A cover is wanted for the cable connections on the right side of a robot's elbow housing. Positions are in mm from the elbow axis, x forward and z up; "out" is measured from the housing's machined face.

- The housing has M5 threads at (230, 222), (230, 180), (176, 135), (140, 262) and (106, 190), and a window from x 116 to 184 and z 146 to 251.
- A connector block stands at (203, 200), 20 wide, 85 high over its ears and 62 out.
- The cable trunk, 32 thick, arrives from behind and below at 45°. It enters at (82, 114), 44 out, through a rubber bush that needs a 36 hole.

The elbow swings at up to 220°/s, so the trunk tugs at its entry. Cartons may knock the cover, and dust must stay out. Fitters remove it to change the trunk. We make 1,000 robots a year.

The shape is a deep shell with a slanted spout, which sheet metal would need several welded pieces to make. Gravity-die cast A356 gives it in one piece, and a steel mould lasts for years at 1,000 a year. All flanks have 2° of draft, and the joint face has 2 mm of stock.

The shell is 72 mm high with a 4 mm wall, so the connector block has 6 mm of air above it. Large corner radii let a carton slide off.

The spout faces the trunk squarely at 45°, so the cable goes in without a kink. Its end is bored to 36 mm for the bush after casting, on an angle plate.

Five bosses stand inside on the housing's threads. Their screws sit in 10 mm wells, with the heads 32 mm above the joint. The bosses carry the clamping force straight to the housing, and the shell doesn't bend. With five screws out, a tap with a soft mallet frees the cover from its gasket, and the whole connection lies open. To close it, fitters clean both faces and lay a new bead.

The joint face is bedded on liquid gasket to keep dust out. Round the spout, though, the housing's face follows the housing's own draft and ends 2.7 mm inside the cover's edge. Only 1.4 mm of the wall rests on it, too little to seal surely between two castings. The housing's designer is therefore asked to extend the face 3 mm further sideways along the spout's edge, at the same level, before the parts are made. The cover is drawn for this wider face, which will carry the full 4 mm of its wall and reach 0.3 mm past it. The housing's model doesn't have the wider face yet, and until it does, the joint isn't sure to keep dust out there.

The part in build123d (millimetres):

```python
"""Side cover, lying on its joint face: x forward and y up from the elbow axis (y is the brief's z), and z out from the housing's machined face."""

import math
from collections import namedtuple
from functools import cache
from build123d import *

def top(z, x=0, y=0):
    return Plane((x, y, z), (1, 0, 0), (0, 0, 1))


def under(z, x=0, y=0):
    return Plane((x, y, z), (1, 0, 0), (0, 0, -1))


def right(y, x=0, z=0):
    return Plane((x, y, z), (1, 0, 0), (0, -1, 0))


def polar(radius, angle, x=0, y=0):
    return x + radius * math.cos(math.radians(angle)), y + radius * math.sin(math.radians(angle))


def flipped(points):
    """A pattern as the opposite face sees it."""
    return [(x, -y) for x, y in points]


def corners(*points):
    """An outline is a ring of circles (x, y, r), anticlockwise, joined by tangents; r < 0 is hollow. This gives it from corners and their radii."""
    circles = []
    for k, (x, y, r) in enumerate(points):
        a, b = ((Vector(*p[:2]) - Vector(x, y)).normalized() for p in (points[k - 1], points[(k + 1) % len(points)]))
        centre = Vector(x, y) + (a + b) * (r / abs(a.cross(b).Z))
        circles.append((centre.X, centre.Y, math.copysign(r, b.cross(a).Z)))
    return circles


def oblong(x0, x1, y0, y1, r):
    return corners((x0, y0, r), (x1, y0, r), (x1, y1, r), (x0, y1, r))


def normals(outline):
    """The outward direction, in degrees, of the tangent that leaves each circle."""
    return [math.degrees(math.atan2(b[1] - a[1], b[0] - a[0]) - math.acos((a[2] - b[2]) / math.dist(a[:2], b[:2])))
            for a, b in zip(outline, outline[1:] + outline[:1])]


Cut = namedtuple("Cut", "name kind face size depth at", defaults=[[(0, 0)]])
DRAFT = 2
SLOPE = math.tan(math.radians(DRAFT))
LEAD_IN = 0.5
PITCH = {3: 0.5, 4: 0.7, 5: 0.8, 6: 1, 8: 1.25, 10: 1.5, 12: 1.75, 14: 1, 16: 2, 18: 1.5}
CLEAR = {3: 3.4, 4: 4.5, 5: 5.5, 6: 6.6, 8: 9, 10: 11, 12: 13.5, 16: 18}
TRUNK_D = 32
SIDE_COVER = corners((62, 134, 9), (102, 93, 9), (131, 121, 20), (243, 124, 34), (243, 275, 34), (96, 275, 38), (92, 164, 30))
SIDE_FACE = right(-80)
SIDE_SCREWS = [(230, 222), (230, 180), (176, 135), (140, 262), (106, 190)]
COVER_WALL, COVER_STOCK = 4, 2
SIDE_COVER_H = 72
SPOUT = Plane((82, 114, 44), (1, -1, 0), (-1, -1, 0))
SIDE_COVER_CUTS = [Cut("joint face", "face", under(0), oblong(55, 250, -282, -86, 5), COVER_STOCK + 1),
                   Cut("screws", "drill", under(0), CLEAR[5], 34, flipped(SIDE_SCREWS)),
                   Cut("screw wells", "spot", top(32), 10, SIDE_COVER_H - 31, SIDE_SCREWS),
                   Cut("trunk way", "bore", SPOUT.offset(2), TRUNK_D + 4, 16)]


def sleeve(bore, d, z0, z1):
    return [(bore / 2, z0), (d / 2, z0), (d / 2, z1), (bore / 2, z1)]


def arcs(outline):
    """Each circle of an outline with the direction where its arc starts, and its sweep."""
    ways = normals(outline)
    return [(x, y, r, ways[k - 1], (ways[k] - ways[k - 1]) % math.copysign(360, r)) for k, (x, y, r) in enumerate(outline)]


def sketch(outline, inset=0):
    spans = [[polar(r - inset, start + sweep * f, x, y) for f in (0, 0.5, 1)] for x, y, r, start, sweep in arcs(outline)]
    with BuildSketch() as flat:
        with BuildLine():
            for k, span in enumerate(spans):
                Line(spans[k - 1][2], span[0])
                ThreePointArc(*span)
        make_face()
    return flat.face()


def blended(points):
    """Lines and arcs through points (u, v), or (u, v, radius) where the corner is blended."""
    edges, here = [], Vector(*points[0])
    for before, point, after in zip(points, points[1:], points[2:] + [None]):
        corner = Vector(*point[:2])
        if len(point) == 2:
            edges.append(Edge.make_line(here, corner))
            here = corner
            continue
        a, b = ((Vector(*p[:2]) - corner).normalized() for p in (before, after))
        reach = point[2] / math.tan(math.radians(a.get_angle(b)) / 2)
        edges += [Edge.make_line(here, corner + a * reach), Edge.make_tangent_arc(corner + a * reach, -a, corner + b * reach)]
        here = corner + b * reach
    return edges


def drafted(low, parting, high, r_low=0, r_high=0, inset=0):
    """The flank (inset, height) of a cast body: widest at its parting, with an edge radius at each end."""
    def half(end, r):
        lean = inset + SLOPE * abs(end - parting)
        return [] if end == parting else [(lean, end, r), (lean + r, end)] if r else [(lean, end)]
    return half(low, r_low)[::-1] + [(inset, parting)] + half(high, r_high)


def slab(outline, flank, plane=Plane.XY):
    """A flank swept round an outline, closed at both ends."""
    faces, ring = [Pos(0, 0, height) * sketch(outline, inset) for inset, height in (flank[0], flank[-1])], arcs(outline)
    for (x, y, r, start, sweep), (x1, y1, r1, way, _) in zip(ring, ring[1:] + ring[:1]):
        enter, leave = (Plane(polar(r, a, x, y), polar(-1, a), polar(1, a + 90)) for a in (start, way))
        for edge in blended(flank):
            faces.append(Face.revolve(enter * edge, abs(sweep), Axis((x, y, 0), (0, 0, sweep))))
            faces.append(Face.extrude(leave * edge, Vector(polar(r1, way, x1, y1)) - leave.origin))
    return plane * Solid(Shell(faces)).fix()


def drum(points, plane=Plane.XY):
    """A body of revolution about a plane's normal, through points (r, z) or (r, z, blend radius)."""
    return plane * Solid.revolve(Plane.XZ * Face(Wire(blended(points + points[:1]))), 360, Axis.Z)


def places(face, points):
    return [face.location * Pos(*point) for point in points]


def pilot_drill(cut):
    """Diameter and full depth of the drill that makes a hole, or goes before its tap or reamer."""
    if cut.kind == "tap":
        return round(cut.size - PITCH[cut.size], 1), cut.depth + 2 * PITCH[cut.size]
    return (round(cut.size - 0.2, 1) if cut.size < 13 else math.floor(cut.size) - 0.25, cut.depth + 1) if cut.kind == "ream" else (cut.size, cut.depth)


def hole_profile(cut):
    r = cut.size / 2
    if cut.kind == "spot":
        return sleeve(0, cut.size, 0, cut.depth)
    if cut.kind == "bore":
        return sleeve(0, cut.size, -cut.depth, 0)
    if cut.kind == "seat":
        return [(0, -cut.depth), (r, -cut.depth), (r, -LEAD_IN), (r + LEAD_IN, 0), (0, 0)]
    d, depth = pilot_drill(cut)
    step = [] if cut.kind == "drill" else [(d / 2, -cut.depth), (r, -cut.depth)]
    return [(0, -depth - 0.3 * d), (d / 2, -depth), *step, (r, 0), (0, 0)]


def machine(cuts):
    for cut in cuts:
        if cut.kind in ("face", "pocket"):
            extrude(cut.face * sketch(cut.size), cut.depth, cut.face.z_dir, mode=Mode.SUBTRACT)
        elif cut.kind == "slot":
            extrude(cut.face * sketch(cut.size), cut.depth, -cut.face.z_dir, mode=Mode.SUBTRACT)
        else:
            add([place * drum(hole_profile(cut)) for place in places(cut.face, cut.at)], mode=Mode.SUBTRACT)


def with_bosses(room, screws, r, height):
    with BuildPart() as rest:
        add(room)
        with Locations(*[(x, y, height / 2) for x, y in screws]):
            Cone(r, r + SLOPE * (height + 12), height + 12, mode=Mode.SUBTRACT)
    return rest.part


def cover(skin, room, cuts):
    with BuildPart() as piece:
        add(skin)
        add(room, mode=Mode.SUBTRACT)
        machine(cuts)
    return piece.part


def side_cover_form(wall, start):
    """The pillow over the connectors and the spout that leads the trunk in."""
    inset = wall - SLOPE * SIDE_FACE.origin.Y
    with BuildPart() as form:
        add(slab([*SIDE_COVER[3:6], (127, 156, 35)], drafted(start, start, SIDE_COVER_H - wall, 0, 26 - wall, inset)))
        add(slab([*SIDE_COVER[:2], (152, 156, 9), (124, 184, 9)], drafted(start, start, SIDE_COVER_H - 3 - wall, 0, 6 - wall, wall)))
    return form.part


@cache
def side_cover_forms():
    return side_cover_form(0, -COVER_STOCK), with_bosses(side_cover_form(COVER_WALL, -COVER_STOCK - 3), SIDE_SCREWS, 8, SIDE_COVER_H)


result = cover(*side_cover_forms(), SIDE_COVER_CUTS)
```
